This piece closes the front of a small tilting camera housing on a quadcopter, and the camera bears against its back.

The housing's front is 35 x 31 mm with 2.5 mm corners. Its opening is 31 x 27 mm, and nothing stands in the middle of the opening's sides for the first 1.7 mm of depth. Four holes for 2.2 mm tapping screws lie on a 30 x 26 mm pattern, and the screw heads are 4.2 mm across and 1.8 mm high. Foam pushes the camera forward. Its body is 19 mm square, and its lens barrel, 11 mm across and 1.6 mm long, stands out in the middle and must be protected from scratches without losing any view. The screws have too much play to centre the piece. It lives in full sun and gets knocked by branches. 20,000 a year.

To shield the lens, the plate is 3 mm thick: the 1.6 mm barrel then ends 1.4 mm behind the front. The 11.4 mm hole opens forward to 14 mm, so the rim stays out of a wide picture. The back is flat round the hole and gives the camera its stop.

Four lips on the back, each 17 mm long and 1.4 mm high, reach into the housing with 0.05 mm of play a side and centre the plate. They taper, so it finds its place by itself. The play is this small because the screws have only 0.1 mm a side in their 2.4 mm holes: with 0.15 mm at the lips, the screws would stop the plate first. Wider holes would only let the plate stray further, by those 0.15 mm. The mould is first cut with the lips' outer faces 0.1 mm further in, then opened bit by bit until they fit the moulded housing.

At the corners the front is sunk by 1.4 mm for the screw heads. That leaves 1.6 mm under each head, and the head stands only 0.4 mm proud. A chamfer round the front edge lets branches slide off.

It is ASA, for the sun, and all its shapes face forward or back, so a plain two-part mould without slides makes it.

CAD program (CadQuery, mm):

```python
"""Face plate. Its front faces -Y and Z is up. The origin is on the housing's tilt axis, so the plate's back lies at y = -13."""

import cadquery as cq

DRAFT = 1
M2_CLEAR = 2.4
BOX_W, BOX_H, BOX_Y, BOX_R, BOX_WALL, FACE_T = 35, 31, (-13, 11), 2.5, 2, 3
FACE_SCREWS = (30, 26)
FACE_RELIEF = (5.6, 1.4)
FACE_CHAMFER = 1.4
LENS_HOLE, LENS_CONE = 11.4, 14
FACE_LIP = (17, 1.2, 1.4)
LIP_PLAY = 0.05  # less than the screws' 0.1 in their holes, so that the lips stop the plate first

length, thick, high = FACE_LIP
x, z, r = (BOX_W - thick) / 2 - BOX_WALL - LIP_PLAY, (BOX_H - thick) / 2 - BOX_WALL - LIP_PLAY, FACE_RELIEF[0] / 2

plate = (
    cq.Workplane("XZ", origin=(0, BOX_Y[0], 0))
    .rect(BOX_W - 2 * BOX_R, BOX_H - 2 * BOX_R)
    .offset2D(BOX_R)
    .extrude(FACE_T, taper=DRAFT)
    .faces("<Y")
    .edges()
    .chamfer(FACE_CHAMFER - 0.2)
)

plate = (
    plate.faces("<Y")
    .workplane(origin=(0, 0, 0))
    .pushPoints([(0, 0)])
    .circle((LENS_HOLE + 0.1) / 2)
    .cutBlind(-FACE_T, taper=DRAFT)
    .pushPoints([(0, 0)])
    .circle(LENS_CONE / 2)
    .cutBlind(-2, taper=35)
    .rarray(FACE_SCREWS[0] + 2 * r, FACE_SCREWS[1] + 2 * r, 2, 2)
    .rect(2 * r, 2 * r)
    .offset2D(r)
    .cutBlind(-FACE_RELIEF[1], taper=3 * DRAFT)
    .rarray(FACE_SCREWS[0], FACE_SCREWS[1], 2, 2)
    .circle((M2_CLEAR + 0.1) / 2)
    .cutBlind(-FACE_T, taper=DRAFT)
)

lips = (
    cq.Workplane("XZ", origin=(0, BOX_Y[0], 0))
    .pushPoints([(-x, 0), (x, 0)])
    .rect(thick, length)
    .extrude(-high, taper=8 * DRAFT)
    .pushPoints([(0, -z), (0, z)])
    .rect(length, thick)
    .extrude(-high, taper=8 * DRAFT)
)

result = plate.union(lips)
```
